- Joins a drone's landing leg to its skid. Datum: where their axes cross, at right angles.
- Skid: level aluminium tube, 19.05 mm outside, running straight through. Held by an M3 bolt through its axis, square to both tubes.
- Leg: laminate tube, 18 mm outside with a 10 mm bore, whose end sits 11 mm from the datum. Held by an M3 bolt 22 mm from the datum, parallel to the skid. The leg must not rattle.
- A crossbar fitting on the leg begins 31 mm from the datum.
- M3 × 30 bolts with lock nuts 4 mm high.
- Worst landing: 850 N along the leg and 310 N across it.
- Mud, spray, rinse water. Make 400 a year.

Two bores lie at a right angle in a small block, so I mill it from aluminium 6061 bar. The body is 24 mm across, which leaves 2.4 mm of wall round the skid, and M3 × 30 bolts reach through it and fill their nuts. It holds the skid over 30 mm.

The skid bore is 19.15 mm and the leg bore 18.1 mm, both with a lead-in for assembly. The leg stands on a floor only 1.4 mm thick at its thinnest, but the skid lies close behind it. The leg's end spreads 850 N over 176 mm², or 4.8 MPa.

A clearance bore alone would let the leg rattle. One 2 mm slit, 15 mm deep from the mouth, lets the leg's own cross bolt draw the bore tight, so no extra clamp is needed.

CAD program (FreeCAD, mm):

```python
"""Skid tee. The skid runs along y through the origin, the leg up z."""

import math
import FreeCAD as App
import Part
from FreeCAD import Vector

LEAD_IN = 0.5
SLIT_W = 2
GEAR_SEAT = 18.1
FITTING_D = 24
SKID_SEAT = 19.15
CROSS_D = 3.2  # for the M3 cross bolts
TEE_L, TEE_TOP, TEE_SEAT, TEE_BOLT = 30, 31, 11, 22
LEG_SLIT = 15


def rod(d, a, b):
    """A round boss or hole from a to b."""
    way = Vector(*b) - Vector(*a)
    return Part.makeCylinder(d / 2, way.Length, Vector(*a), way)


def countersink(d, at, into):
    """A 90 degree cone, d across at the mouth: a countersink or a bore's lead-in."""
    return Part.makeCone(d / 2, max(d / 2 - 2, 0.5), min(2, d / 2 - 0.5), Vector(*at), Vector(*into))


def cross_hole(z, d=FITTING_D):
    return rod(CROSS_D, (-d, 0, z), (d, 0, z))


def leg_seat(mouth, floor, bolt):
    """The bore for a leg along z, with a slit that its cross bolt draws shut."""
    way = math.copysign(1, floor - mouth)
    r = SLIT_W / 2
    low, high = mouth - LEG_SLIT, mouth + LEG_SLIT
    slit = Part.Wire([
        Part.Arc(Vector(0, -r, low + r), Vector(0, 0, low), Vector(0, r, low + r)).toShape(),
        Part.makeLine(Vector(0, r, low + r), Vector(0, r, high - r)),
        Part.Arc(Vector(0, r, high - r), Vector(0, 0, high), Vector(0, -r, high - r)).toShape(),
        Part.makeLine(Vector(0, -r, high - r), Vector(0, -r, low + r)),
    ])
    return [
        rod(GEAR_SEAT, (0, 0, mouth), (0, 0, floor)),
        countersink(GEAR_SEAT + 2 * LEAD_IN, (0, 0, mouth), (0, 0, way)),
        rod(CROSS_D, (0, -FITTING_D, bolt), (0, FITTING_D, bolt)),
        Part.Face(slit).extrude(Vector(FITTING_D, 0, 0)),
    ]


R = FITTING_D / 2
y = -TEE_L / 2
profile = Part.Wire([
    Part.Arc(Vector(-R, y, 0), Vector(0, y, -R), Vector(R, y, 0)).toShape(),
    Part.makeLine(Vector(R, y, 0), Vector(R, y, R)),
    Part.makeLine(Vector(R, y, R), Vector(-R, y, R)),
    Part.makeLine(Vector(-R, y, R), Vector(-R, y, 0)),
])
part = Part.Face(profile).extrude(Vector(0, TEE_L, 0))
part = part.fuse(rod(FITTING_D, (0, 0, FITTING_D / 2), (0, 0, TEE_TOP))).removeSplitter()

cuts = [
    rod(SKID_SEAT, (0, -TEE_L, 0), (0, TEE_L, 0)),
    countersink(SKID_SEAT + 2 * LEAD_IN, (0, TEE_L / 2, 0), (0, -1, 0)),
    *leg_seat(TEE_TOP, TEE_SEAT, TEE_BOLT),
    cross_hole(0),
]
for tool in cuts:
    part = part.cut(tool)

result = part.removeSplitter()
Part.show(result)
```
